- Joins a robot arm's elbow gearbox to the end of its link tube, and holds the elbow motor inside that tube.
- Datum: the worm's axis at the gearbox face, z = 0. The tube lies toward -z; x points to the elbow's axis.
- Gearbox foot: x from -44 to 79, 60 mm wide. M6 threads at x = -36 and 71, y = ±20. A 44 mm ring round the worm stands 2 mm proud.
- Motor: 42 mm across, face at z = -12, pilot 28 x 2 mm, four M4 threads on a 35 mm circle in line with x and y. A 21 mm coupling turns between motor and worm.
- Tube: 6061-T6, 60 mm square, 3 mm walls, starts at z = -12; it can be drilled to suit.
- A thin encoder lead leaves the gearbox at x = 22, y = 22, and must enter the tube.
- Moment: 100 Nm about the elbow's axis, which lies at x = 51, z = 92. The gripper takes the load up to 634 mm beyond that axis.
- The motor must stay replaceable. Rain. 100 a year.

Gearbox bolts spread wider than the tube call for a flange, and the tube calls for a plug. Both are milled from one block of 6061.

The flange is 12 mm thick, as the motor's place demands. It is recessed for the ring on one face and for the motor's pilot on the other. The M6 heads are sunk from the tube's side, just clear of its wall.

The plug is 53.7 mm square and 45 mm long. Its 43 mm bore lets the motor through, and the encoder lead runs down one solid corner.

M5 screws hold the plug, but their clearance would let the elbow rock. Four 6 mm dowels, two a side and 29 mm apart, carry the moment. 100 Nm at the elbow is 158 N at the gripper, 634 mm out, and the dowels' middle lies another 128 mm back: 158 x 0.762 = 120 Nm, or 120,000 / 29 / 2 = 2.1 kN each. With their share of the 158 N, that is 117 MPa on the 3 mm wall, under half the yield of 6061-T6. The dowels are the kind that can be pulled, so the motor can still be reached.

The plug is 0.3 mm loose in the tube, and rain would creep past it to the motor. Bed both faces of the flange in silicone flange sealant, and put some under the heads of the M5 screws and a dab over each dowel, which peels off again. Set the screws in medium thread locker. Keep the plug's sides dry: 94 cm² of silicone, at 1 MPa, would hold them with 9 kN, and the motor could no longer be reached.

The model, in CadQuery:

```python
"""Elbow adapter."""

import cadquery as cq

CLEAR = {2: 2.4, 3: 3.4, 4: 4.5, 5: 5.5, 6: 6.6, 8: 9}
TIGHT = 0.03  # off a reamed hole that a dowel or a drawn cup is pressed into
LOOSE = 0.3  # off a spigot that goes into raw tube or a cut hole
LEAD = 0.5  # lead-in chamfer
ELBOW_MOTOR = dict(gear_d=42, gear_l=70, motor_d=35, motor_l=70, tail_l=18, pilot=28, bolt=4, bolt_r=17.5, phase=0, shaft=12, shaft_l=25)
WORM_M = 3
WORM_D = 36
ELBOW_GEAR = dict(teeth=22, back=43, heel=28, toe=36, lead=-29, motor=ELBOW_MOTOR)
BOX_HALF = 30
BOX_BOLT_Z = 20
BOX_BOLT_EDGE = 8
WORM_BORE = 44
LEAD_WAY_Z = -22
LEAD_WAY_D = 6.5
CARRIER_PILOT = 2
FLANGE_T = 12  # of the plate between gearbox and motor
LINK_TUBE = 60
LINK_WALL = 3
SPIGOT_L = 45
SPIGOT_BORE = 43
SPIGOT_SCREWS = (12, 34)
SPIGOT_DOWELS, SPIGOT_DOWEL_DROP, SPIGOT_DOWEL_L = (9, 38), 20, 12  # they carry the elbow's moment, and can be drawn to reach its motor


def worm_x(gear):
    return -(WORM_D + WORM_M * gear["teeth"]) / 2


def foot_ends(gear):
    """Toe and heel of a housing's foot, from the worm's axis."""
    return -gear["toe"] - BOX_BOLT_EDGE, gear["heel"] - worm_x(gear)


def box_bolts(gear):
    """The bolts in a housing's foot, from the worm's axis."""
    toe, heel = foot_ends(gear)
    return [(u, s * BOX_BOLT_Z) for u in (toe + BOX_BOLT_EDGE, heel - BOX_BOLT_EDGE) for s in (-1, 1)]


def motor_screw_seat(motor):
    """How deep the heads of an arm motor's screws bear, clear of the ring round the worm."""
    return CARRIER_PILOT + motor["bolt"] + 0.5


SPIGOT_W = LINK_TUBE - 2 * LINK_WALL - LOOSE

toe, heel = foot_ends(ELBOW_GEAR)
motor = ELBOW_MOTOR

plate = cq.Workplane("XY", origin=(toe, 0, -FLANGE_T)).box(
    heel - toe, 2 * BOX_HALF, FLANGE_T, centered=(False, True, False)
)

# The square plug that enters the link tube
spigot = (
    cq.Workplane("XY", origin=(0, 0, -FLANGE_T))
    .rect(SPIGOT_W, SPIGOT_W)
    .extrude(-SPIGOT_L)
    .edges("|Z")
    .fillet(3)
)

# Spigot bore, motor pilot, shaft hole and worm bore, from the spigot's end up
end = -FLANGE_T - SPIGOT_L
pilot_r = motor["pilot"] / 2
bore = (
    cq.Workplane("XZ")
    .polyline([
        (0, end),
        (SPIGOT_BORE / 2 + LEAD, end),
        (SPIGOT_BORE / 2, end + LEAD),
        (SPIGOT_BORE / 2, -FLANGE_T),
        (pilot_r + LEAD, -FLANGE_T),
        (pilot_r, -FLANGE_T + LEAD),
        (pilot_r, -FLANGE_T + 2.5),
        (23 / 2, -FLANGE_T + 2.5),
        (23 / 2, -CARRIER_PILOT),
        (WORM_BORE / 2, -CARRIER_PILOT),
        (WORM_BORE / 2, -LEAD),
        (WORM_BORE / 2 + LEAD, 0),
        (0, 0),
    ])
    .close()
    .revolve(360, (0, 0, 0), (0, 1, 0))
)

adapter = plate.union(spigot).cut(bore)

# The spigot's M5 holes
adapter = (
    adapter.copyWorkplane(cq.Workplane("XZ", origin=(0, -SPIGOT_W / 2, -FLANGE_T)))
    .pushPoints([(0, -depth) for depth in SPIGOT_SCREWS])
    .hole(5)
)

# Motor screws
adapter = (
    adapter.copyWorkplane(cq.Workplane("XY"))
    .polarArray(motor["bolt_r"], motor["phase"], 360, 4)
    .cboreHole(CLEAR[motor["bolt"]], 2 * motor["bolt"], motor_screw_seat(motor), FLANGE_T)
)

# The housing's bolts have their heads in the motor's side of the plate
underside = cq.Plane(origin=(0, 0, -FLANGE_T), xDir=(1, 0, 0), normal=(0, 0, -1))
adapter = (
    adapter.copyWorkplane(cq.Workplane(underside))
    .pushPoints(box_bolts(ELBOW_GEAR))
    .cboreHole(CLEAR[6], 11, FLANGE_T - 5, FLANGE_T)
)

# for the encoder lead, which comes out inside the tube
adapter = (
    adapter.copyWorkplane(cq.Workplane("XY"))
    .pushPoints([(ELBOW_GEAR["lead"] - worm_x(ELBOW_GEAR), -LEAD_WAY_Z)])
    .hole(LEAD_WAY_D)
)

# Blind reamed holes with a lead-in, a little deeper than the fit
dowel_d = 6 - TIGHT
for side in (-1, 1):
    flank = cq.Plane(origin=(0, side * SPIGOT_W / 2, -FLANGE_T), xDir=(-side, 0, 0), normal=(0, side, 0))
    adapter = (
        adapter.copyWorkplane(cq.Workplane(flank))
        .pushPoints([(side * SPIGOT_DOWEL_DROP, -depth) for depth in SPIGOT_DOWELS])
        .cskHole(dowel_d, dowel_d + 2 * LEAD, 90, SPIGOT_DOWEL_L - LINK_WALL + 1)
    )

result = adapter
```
